- Closes a hand hole through which fitters reach the cable guides inside a robot's column.
- The hole is 140 mm across, in the flat back wall of a 300 mm square steel tube with a 10 mm wall.
- Four M5 threads surround it on a 162 mm circle, at 45° to the vertical.
- No load beyond a knock or a hand leaning on it.
- Indoor hall with fertiliser dust; opened only to change a cable.
- Two holes per robot, 200 covers a year.

With no real load, a flat disc is enough. It is laser cut from 3 mm DC01 sheet and painted, with no bends or welds.

The disc is 180 mm across, so it overlaps the hand hole by 20 mm all round. That leaves about 6 mm of metal outside each screw hole, and the cover stays well inside the 300 mm wall. The four holes are 5.5 mm, which gives the M5 screws some play against the tapped pattern.

There is no gasket. The flat overlap keeps out most dust but does not seal, which suits cables that have their own jackets.

The model, in OpenSCAD:

```openscad
// Mast hatch.

$fn = 360;

CLEAR_5 = 5.5;
HATCH_T = 3;
MAST_HATCH_D = 180;
MAST_HATCH_CIRCLE = 162;
eps = 0.01;

module circle_of(diameter, count, start = 0) {
    for (k = [0 : count - 1])
        rotate([0, 0, start + 360 * k / count])
            translate([diameter / 2, 0, 0])
                children();
}

module bore(d, depth) {
    translate([0, 0, -depth - eps])
        cylinder(d = d, h = depth + 2 * eps, $fn = 96);
}

difference() {
    cylinder(d = MAST_HATCH_D, h = HATCH_T);
    translate([0, 0, HATCH_T])
        circle_of(MAST_HATCH_CIRCLE, 4, 45)
            bore(CLEAR_5, HATCH_T);
}
```
